Inside each main box beam of a rail cart, a cross wall closes the outer side of the wheel well; four per cart make 240 a year. The beam's 15 mm webs stand 220 mm apart inside. From the top flange's underside it is 283 mm down to the lower flange, which is fitted last and shuts the box. A cross beam meets one web at this point and brings about 11 kN of deck load. An outrigger meets the other with about 5 kN and 0.9 kN m. The wall must hold the webs square against these. Long fillet welds run along the box's upper inner corners, and air must be able to pass while the box is welded.

The forces are small: 11 kN through an edge 243 long between its cut corners and 15 thick is about 3 MPa in shear. What counts is stiffness and a clean fit between the webs. I use the same 15 mm S235 as the webs, so both can be cut from one stock of plate by laser.

The plate is 220 x 283 mm and fills the box. All four corners are cut off by 20 mm at 45 degrees. A square corner would interrupt the long fillet welds; the cut clears them and leaves a passage for air. With all corners alike, the welder can't fit it the wrong way round.

It is welded to both webs and the top flange. The lower edge has no weld. A torch could still reach it from the wheel well, which is open below, but the flange stands out only 2.5 mm past the wall there, too little for a sound fillet. With forces this small, the three welded edges are enough to hold the webs square.

The part in OpenSCAD (millimetres):

```openscad
// End diaphragm.

$fn = 96;

SKIRT_H = 328;
PLATE = 15;     // webs and ribs
FLANGE_T = 20;  // top flange
SOLE_T = 25;    // bottom flange
BEAM_W = 250;
BOX_W = BEAM_W - 2 * PLATE;
WEB_END_H = SKIRT_H - SOLE_T;
SNIPE = 20;
height = WEB_END_H;

module outline() {
    w = BOX_W / 2;
    h = height - FLANGE_T;
    polygon([
        [-w + SNIPE, -h],
        [w - SNIPE, -h],
        [w, -h + SNIPE],
        [w, -SNIPE],
        [w - SNIPE, 0],
        [-w + SNIPE, 0],
        [-w, -SNIPE],
        [-w, -h + SNIPE]
    ]);
}

module diaphragm() {
    linear_extrude(height = PLATE)
        outline();
}

diaphragm();
```
